- Shuts the tail of a toy drone's battery bay and holds the cell on its plug; a child opens it without tools at every cell change.
- Datum: middle of the bay's mouth, at its underside; mm.
- Bay: 28.6 wide outside, 26.7 inside, roof at 14.3. Side ledges from height 10.8 to 11.6 reach in to 11.3 from the middle. Inside faces draft by 0.55°. At its foot the mouth is cut back by 0.6 as a slit for a nail, which narrows upward and closes at height 4.5.
- Floor, top at 0.8: runs 3.6 out of the mouth as a springy lug 14 wide. Its eye, 6.8 wide, ends 1.6 behind the mouth. A nail tips the lug down.
- Cell: 8.5 thick, tail edges rounded by 1.2; tail 0.1 behind the mouth, with a foam pad 16 × 6 × 3 centred at height 5.05, to be pressed to 2.25. The cell may sit 0.8 further back. A pull tab 10 wide rises 3.5 above it and reaches 4 back.
- Drop from 1.5 m: the 14 g cell brings 0.2 J.
- 100,000 a year.

The door must go on straight, click and come off by nail, many times over. Polypropylene stands the repeated snapping, and the whole door is moulded in one pull along its sliding direction.

Two guides reach 12 mm into the bay and run between ledge and roof with 0.1 mm play above and below. They take the cross loads, so the catch only has to stop the door sliding out. Their tips slope at 30° underneath, as lead-ins.

The catch is 6 mm wide and reaches 0.7 mm below the floor's top into the lug's eye. Its front slopes, to push the lug down on the way in.

A flat wall, 1 mm thick, stands 2.35 mm behind the mouth and squeezes the pad by a quarter. The bridge over the lug stays 0.9 mm behind the cell, so a cell that sits 0.8 further back still bears on its pad alone. With the lug tipped, the pad pushes the door off its catch. A finger recess in the back gives a hold, and the hollow above it takes the pull tab.

The part in CadQuery (millimetres):

```python
"""Battery door. Closes the bay's tail. It slides straight in on two guides until its catch snaps into the floor's lug; a flat wall then presses the cell's pad.
With the lug tipped, the pad pushes the door off its catch.
Drawn in its place in the drone, with the nose toward +x and z up: the middle of the bay's mouth, at its underside, is at (-21.5, 0, 16.4)."""

import math
import cadquery as cq

WALL = 0.8
BAY_Z, BAY_HALF, BAY_ROOF_Z = 16.4, 14.3, 30.7
BAY_TAIL_X = -27.3
BAY_MOUTH_X = -21.5
BAY_END_HALF = 10.8
BAY_DRAFT, FLOOR_Z = 0.55, BAY_Z + WALL
LEDGE_Z, LEDGE_Y = 27.2, 11.3                               # carries the door's guides, and leaves the cell 8% to swell
BAY_INSIDE, BULKHEAD_X = BAY_HALF - WALL - 0.15, 21.4       # at the mouth; the flat wall that the cell's cap stops on
NAIL_SLIT_Z = 20.6
GUIDE_L, GUIDE_T, GUIDE_WEB_Z, DOOR_PLAY = 12, 1, 26.6, 0.1     # the door's two guides, between ledges and roof
LEAD_IN, LEAD_IN_L = 0.8, 1.4                               # 30 degrees, on the guides' tips and the lug
LUG_W = 14
CATCH_X, CATCH_W, CATCH_H, CATCH_LAND = -23, 6, 0.7, 0.2    # the door's catch in the lug's eye
CATCH_L = 1.3                                               # its nose lies level with the floor, under the pouch's tail
DOOR_TOP_Z, BRIDGE_Z = BAY_ROOF_Z - DOOR_PLAY, FLOOR_Z + 0.15       # the bridge spans the lug
BRIDGE_GAP = 0.9                                            # behind the pouch, so that the longest cell bears on its pad alone
DOOR_GRIP_Z, DOOR_STOP_T = 24.3, 1                          # top of the finger recess, and its floor: the cell's rear stop
FOAM_SQUEEZE = 0.25
CELL = (40, 25, 8.5)
CELL_CAP_L = 3
CELL_TAIL_X = BULKHEAD_X - CELL_CAP_L - CELL[0]
CELL_PAD = (16, 6, 3)                                       # on the pouch's tail; the door squeezes it by a quarter


def tan(degrees):
    return math.tan(math.radians(degrees))


def mirrored(half):
    """A whole outline from its half on the positive side of the second axis."""
    return [*half, *((a, -b) for a, b in reversed(half))]


def door_cup(inset=0):
    """The door's outside; with an inset, the room in it."""
    height = DOOR_TOP_Z - BAY_Z - 2 * inset
    return (
        cq.Workplane("YZ", origin=(BAY_MOUTH_X, 0, (BAY_Z + DOOR_TOP_Z) / 2))
        .rect(2 * (BAY_HALF - 0.1 - 1.2 * inset), height)
        .workplane(offset=BAY_TAIL_X + inset - BAY_MOUTH_X)
        .rect(2 * (BAY_END_HALF - 0.1 - 0.6 * inset), height - 2 * 0.08)
        .loft(ruled=True)
    )


def door_guide(*stations):
    """A length of the left guide, through stations (x, share of the lead-in): a runner on the ledge, a flange under the roof and a stiff web."""
    guide, last_x = cq.Workplane("YZ"), 0
    for x, tip in stations:
        d = (x - BAY_MOUTH_X) * tan(BAY_DRAFT)
        outer, web, top = BAY_INSIDE - DOOR_PLAY - d - 0.3 * tip, LEDGE_Y - 0.3 - d, DOOR_TOP_Z - d - 0.3 * tip
        runner, inner, flange = BAY_INSIDE - DOOR_PLAY - GUIDE_T + d, LEDGE_Y - 0.4 - GUIDE_T + d, DOOR_TOP_Z - GUIDE_T + d
        sole, keel = LEDGE_Z + WALL + DOOR_PLAY + d + LEAD_IN * tip, GUIDE_WEB_Z + d + LEAD_IN * tip
        guide = (
            guide.workplane(offset=x - last_x)
            .polyline([(outer, sole), (outer, top), (inner, top), (inner, keel), (web, keel), (web, flange), (runner, flange), (runner, sole)])
            .close()
        )
        last_x = x
    return guide.loft(ruled=True)


def door_hollow(front_x, low_z, high_z, grow):
    """A drafted hollow as wide as the lug's channel, from the door's back to front_x; grown by a wall, the walls round it."""
    back_x, more = BAY_TAIL_X + grow / 2, 0.1
    width, height = LUG_W + 0.5 + 2 * grow, high_z - low_z
    return (
        cq.Workplane("YZ", origin=(back_x, 0, (low_z + high_z) / 2))
        .rect(width + 2 * more, height + 1.2 * more)
        .workplane(offset=front_x - back_x)
        .rect(width, height)
        .loft(ruled=True)
    )


def door_channel():
    """The groove in the door's underside that takes the lug."""
    return door_hollow(BAY_MOUTH_X, BAY_Z - 0.2, BRIDGE_Z, 0)


def door_grip():
    """The finger recess in the door's back."""
    return door_hollow(CELL_TAIL_X - CELL_PAD[2] * (1 - FOAM_SQUEEZE) - DOOR_STOP_T, BRIDGE_Z + WALL + 0.1, DOOR_GRIP_Z, 0)


root_x, tip_x, bridge_x = BAY_TAIL_X + WALL / 2, BAY_MOUTH_X + GUIDE_L, CELL_TAIL_X - BRIDGE_GAP
nose_x = CATCH_X + CATCH_L
guides = (
    door_guide((root_x, 0), (BAY_MOUTH_X, 0))
    .intersect(door_cup(WALL / 2))
    .union(door_guide((BAY_MOUTH_X, 0), (tip_x - LEAD_IN_L, 0), (tip_x, 1)))
    .mirror("XZ", union=True)
)
beads = (  # a fine bead on each cheek
    cq.Workplane("XY", origin=(0, 0, NAIL_SLIT_Z))
    .polyline(mirrored([(BAY_TAIL_X, BAY_END_HALF + 0.05), (BAY_MOUTH_X, BAY_HALF + 0.05)]))
    .close()
    .extrude(0.2, both=True)
)
catch = (
    cq.Workplane("XZ")
    .polyline([(CATCH_X, BRIDGE_Z + 0.3), (CATCH_X, FLOOR_Z - CATCH_H), (CATCH_X + CATCH_LAND, FLOOR_Z - CATCH_H), (nose_x, FLOOR_Z),
               (bridge_x, FLOOR_Z + nose_x - bridge_x)])
    .close()
    .extrude(CATCH_W / 2, both=True)
)
door = (
    door_cup()
    .union(beads)
    .cut(door_cup(WALL))
    .union(guides)
    .union(door_hollow(bridge_x, BAY_Z + WALL / 2, BRIDGE_Z + WALL, WALL))
    .union(door_hollow(CELL_TAIL_X - CELL_PAD[2] * (1 - FOAM_SQUEEZE), BAY_Z + WALL / 2, DOOR_GRIP_Z + WALL, WALL - 0.1))
    .cut(door_channel())
    .cut(door_grip())
    .union(catch)
)

result = door
```
